Long bottom member of a welded transport rack, one on each side. A vehicle drives in beneath the rack, also from the side.

- It spans 2200 mm between two 50 mm square corner posts, flush with their outer faces. An end rail, 50 mm square, runs inward from each post at the same height.
- Underside no lower than 560 mm above the floor; a floor sheet lies on top at 610.
- Four cross bearers end on its inner face, at 185 and 550 mm to each side of its middle. With 2800 kg in the rack each brings 3.4 kN.
- An identity tag is screwed to the middle of the outer face with two M4, 66 mm apart.
- Indoors; 120 a year.

Only 50 mm of height is free between the vehicle's way and the floor sheet, so strength has to come from width. I use standard 100 x 50 x 5 mm tube in S355, lying flat, sawn to 2200 mm.

Its section modulus is 21 cm³. The posts hold its ends nearly fast, and the moment there is about 2.9 kN m: 140 MPa. Even with ends free to turn, the middle would see 5.0 kN m, or 240 MPa, still below yield at 355.

The extra width lies inward. Each end then meets the post with one half and the end rail with the other, and is welded to both. The outer face stays flush and flat for the tag, whose two M4 threads are cut in the 5 mm wall. They lie at half height, where bending hardly stresses the tube, and the rail has no other holes.

The model, in CadQuery:

```python
"""Lower side rail. It carries its half of the rated load at 140 MPa.
Drawn along z, about its middle: x is up in the rack, and the outer face, with the tag's holes, is at +y."""

import cadquery as cq

RACK = (1300, 2300, 900)
TUBE = (50, 50, 4)
SILL = (100, 50, 5)
TAG_HOLES = [(-33, 0), (33, 0)]
RAIL_L = (RACK[0] - 2 * TUBE[0], RACK[1] - 2 * TUBE[0])


def box_section(size, length):
    """Rectangular hollow section along z, about its middle."""
    w, h, wall = size
    outer = cq.Workplane("XY").box(w, h, length).edges("|Z").fillet(2 * wall)
    inner = cq.Workplane("XY").box(w - 2 * wall, h - 2 * wall, length).edges("|Z").fillet(wall)
    return outer.cut(inner)


def top_of(size):
    """The face of a box section at +y; x runs along it."""
    return cq.Plane(origin=(0, size[1] / 2, 0), xDir=(0, 0, 1), normal=(0, 1, 0))


size = (SILL[1], SILL[0], SILL[2])
length = RAIL_L[1]

tag_holes = cq.Workplane(top_of(size)).pushPoints(TAG_HOLES).circle(4 / 2).extrude(-size[2])

result = box_section(size, length).cut(tag_holes)
```
